- Frames a robot's touch screen and hides the gap between its cover glass and the body shell.
- All outlines are superellipses of exponent 3.4 about the screen's centre.
- Cover glass: 302 x 524 mm, flat. The rim may be bonded to it.
- Opening in the white body shell: 290 x 512 mm. The shell's back edge comes as near as about 3 mm to the glass and must not press on it.
- Picture behind the glass: 268 x 476 mm, with square corners that the opening already covers in part.
- Touched and wiped daily; carries no load.
- One per robot, 300 a year.

No load and a flat seat make this a sheet part: a ring milled from 2 mm black ABS sheet and glued to the glass. It must not be laser cut: ABS melts at the edges and its fumes contain hydrogen cyanide. Black merges with the unlit display and makes the gap behind the shell hard to see.

Thickness follows from the 3 mm between shell and glass. A 2 mm rim leaves about 1 mm, so the shell never bears on the glass.

The outer edge is 300 x 522 mm. It runs 5 mm under the shell at the middle of each side and about 5.7 mm towards the corners, which hides small errors in the shell's position, and stops about 1 mm inside the edge of the glass. The inner edge is 278 x 500 mm, so 6 mm of rim shows at the middle of each side, and widens smoothly to about 6.8 mm towards the corners. At the middle of each side it clears the picture by 5 mm, and at the middle of top and bottom by 12 mm. Towards the corners it covers a little more of the picture than the opening does, and the screen layout has to allow for that.

The model, in build123d:

```python
"""Screen rim."""

import math
from build123d import *

SCREEN_SIZE, SCREEN_FULL = (145, 256), 3.4  # half sizes of the opening
RIM_W, RIM_T = 6, 2


def squircle(size, full, turn):
    """A point of an outline between ellipse (full 2) and rectangle."""
    c, s = math.cos(turn), math.sin(turn)
    r = (abs(c) ** full + abs(s) ** full) ** (-1 / full)
    return size[0] * r * c, size[1] * r * s


def squircle_face(size, full, at=(0, 0), grow=0):
    """That outline as twenty arcs."""
    points = [squircle((size[0] + grow, size[1] + grow), full, math.radians(90 * q + t)) for q in range(4) for t in (-18, 0, 18, 26, 33, 39, 45, 51, 57, 64)]
    points = [Vector(x + at[0], y + at[1]) for x, y in points + points[:1]]
    return Face(Wire([Edge.make_three_point_arc(*points[k:k + 3]) for k in range(0, 40, 2)]))


with BuildPart() as rim:
    extrude(squircle_face(SCREEN_SIZE, SCREEN_FULL, grow=5), RIM_T, (0, 0, 1))
    extrude(squircle_face(SCREEN_SIZE, SCREEN_FULL, grow=-RIM_W), RIM_T, (0, 0, 1), mode=Mode.SUBTRACT)

result = rim.part
```
